A short hydraulic cylinder closes the vise of a band saw. Needed: the tube in which its piston runs.
- Piston: 79.9 mm in diameter, 30 mm long over its end lands, sealed for an 80 mm bore by an O-ring in its middle. Before it enters, the ring measures 81.5 mm outside.
- Stroke: 60 mm, ended by the two cylinder heads.
- Each head enters the bore with a spigot 79.95 mm in diameter and 5 mm long, on whose face the piston stops.
- Each head also has an O-ring groove from 83.1 to 89.9 mm in diameter, which the tube's end has to cover.
- Four M12 tie rods, on a square of 82 mm about the axis, pull the heads on to the tube's ends.
- Oil at 22 bar; the relief valve opens at 25 bar.
- Coolant splashes the outside.
- 200 a year.

The length follows from what goes inside: 60 mm of stroke, 30 mm of piston and two spigots of 5 mm make 100 mm.

Drawn C45 cylinder tube suits this. It is faced to length and honed, so the O-ring runs on a smooth bore, and it is blackened outside.

Pressure does not set the 10 mm wall. At 25 bar the hoop stress is 2.5 x 80 / (2 x 10) = 10 N/mm². The ends set it: the face must cover a seal groove 89.9 mm across, while the tie rods leave 104 mm between them. An outside of 100 mm covers the groove with about 4.5 mm to spare and passes each rod with 2 mm.

Both mouths open to 82 mm over a length of 3 mm. The piston's ring, 81.5 mm before it is squeezed, slips in there without being cut. In use it never comes back to these tapers, because the piston stops on the spigots.

The part in CadQuery (millimetres):

```python
"""Clamp cylinder barrel."""

import cadquery as cq

BORE = 80
BARREL_D = 100
SPIGOT = 5
CLAMP_STROKE = 60
CLAMP_PISTON = 30
CLAMP_BARREL_L = CLAMP_STROKE + CLAMP_PISTON + 2 * SPIGOT

edge = 0.5
length = CLAMP_BARREL_L

result = (
    cq.Workplane("XZ")
    .polyline([
        (BORE / 2 + 1, 0),
        (BARREL_D / 2 - edge, 0),
        (BARREL_D / 2, edge),
        (BARREL_D / 2, length - edge),
        (BARREL_D / 2 - edge, length),
        # lead-ins for the piston's seal
        (BORE / 2 + 1, length),
        (BORE / 2, length - 3),
        (BORE / 2, 3),
    ])
    .close()
    .revolve(360, (0, 0, 0), (0, 1, 0))
)
```
